A small turntable needs its spindle. Take z = 0 at the upper face of two 25 × 37 × 7 ball bearings, stacked with 0.46 mm between them; their inner rings are 28.8 mm outside. The table plate rests at z 2.34. It has a 6 mm centre hole and takes three M3 screws at radius 9. Below, a belt pulley takes three M3 screws on the same radius. Its hub has a 25.02 mm seat, 2 mm deep, whose rim is at z −16.46. A wave washer between that hub and the lower inner ring presses the two apart with 80 N, so the rings must be able to slide into place. Above the bearings the opening is 34 mm wide. With the table tilted on its side, the load on it bends the spindle with 0.6 N m. Yearly need: 300.

Everything on this part but the screw holes is round about one axis and the bearing seat has to be true to it, so it is turned from bar. Stainless 303 cuts cleanly and needs no plating that would change the fit.

The journal is 24.99 mm, 0.01 mm under the bearings' bore, so the washer can push the lower ring along it. A 28.5 mm flange, 2.34 mm thick, takes the 80 N from the upper ring and carries the table plate. It stays inside the ring's 28.8 mm and passes the 34 mm opening. On top, a 5.98 × 3 mm pilot centres the plate. At the bottom the journal itself runs 2 mm into the pulley's seat and centres that.

Three 2.5 mm holes go right through and are tapped M3, 8 mm deep from each end, so one drilling serves both neighbours. The 0.6 N m is only about 42 N at the flange's rim, little for three M3 screws.

The model, in FreeCAD:

```python
"""Spindle. Here z = 0 is the face that the table plate rests on, 2.34 mm above the upper face of the bearings."""

import math
import FreeCAD as App
import Part
from FreeCAD import Vector

PITCH = {2: 0.4, 2.5: 0.45, 3: 0.5, 4: 0.7, 5: 0.8, 8: 1.25}  # ISO metric coarse
LEAD_IN = 0.4
EDGE_BREAK = 0.3
PILOT_PLAY = 0.02  # comes off the pilot
BEARING_SLIP = 0.01  # the ring that a wave washer pushes slides on its seat
ARM_T = 27
LEDGE_Z = 12.5  # above the underside of the bearings' housing; the bearings' retainer is screwed on here
WAVE_H = 2
B6805 = (25, 37, 7)  # ISO 15: bore, outside, width
SHIM_T = 0.46  # parts the outer rings, so that the inner ones never touch
RINGS_PROUD = 0.3  # of the ledge, so that the retainer clamps even two rings of the least width
RETAINER_TOP_Z = LEDGE_Z - RINGS_PROUD
BEARING_TOP_Z = RETAINER_TOP_Z + 2 * B6805[2] + SHIM_T
SPINDLE_FLANGE_D, SPINDLE_PILOT_D, SPINDLE_PILOT_L, SPINDLE_SPIGOT = 28.5, 6, 3, 2
SPINDLE_SCREW_R, SPINDLE_THREAD = 9, 8
TRIPLE = [90, 210, 330]
WAVE_SEAT_Z = RETAINER_TOP_Z - WAVE_H
PLATTER_GAP = 0.5
SKIRT_H = 1.5
SPINDLE_TOP_Z = ARM_T + PLATTER_GAP + SKIRT_H
UP, DOWN = Vector(0, 0, 1), Vector(0, 0, -1)


def polar(radius, angles):
    return [(radius * math.cos(math.radians(a)), radius * math.sin(math.radians(a))) for a in angles]


def turned(radius, bottom, top, chamfer_z, size):
    """A cylinder about z, with a chamfer on its rim at chamfer_z."""
    cylinder = Part.makeCylinder(radius, top - bottom, Vector(0, 0, bottom))
    rim = [e for e in cylinder.Edges if abs(e.CenterOfMass.z - chamfer_z) < 1e-3]
    return cylinder.makeChamfer(size, rim)


def drilled(d, depth, points, z=0, direction=DOWN):
    return [Part.makeCylinder(d / 2, depth, Vector(x, y, z), direction) for x, y in points]


SPINDLE_SCREWS = polar(SPINDLE_SCREW_R, TRIPLE)
SPINDLE_L = SPINDLE_TOP_Z - WAVE_SEAT_Z + SPINDLE_SPIGOT


def spindle_body():
    pilot, journal, flange, shoulder = (SPINDLE_PILOT_D - PILOT_PLAY) / 2, (B6805[0] - BEARING_SLIP) / 2, SPINDLE_FLANGE_D / 2, BEARING_TOP_Z - SPINDLE_TOP_Z
    body = turned(journal, -SPINDLE_L, shoulder, -SPINDLE_L, LEAD_IN)
    body = body.fuse(turned(flange, shoulder, 0, 0, EDGE_BREAK))
    body = body.fuse(turned(pilot, 0, SPINDLE_PILOT_L, SPINDLE_PILOT_L, LEAD_IN))
    return body.removeSplitter()


spindle = spindle_body()
for hole in drilled(3 - PITCH[3], SPINDLE_L, SPINDLE_SCREWS):
    spindle = spindle.cut(hole)
for hole in drilled(3, SPINDLE_THREAD, SPINDLE_SCREWS) + drilled(3, SPINDLE_THREAD, SPINDLE_SCREWS, -SPINDLE_L, UP):
    spindle = spindle.cut(hole)

result = spindle.removeSplitter()
Part.show(result)
```
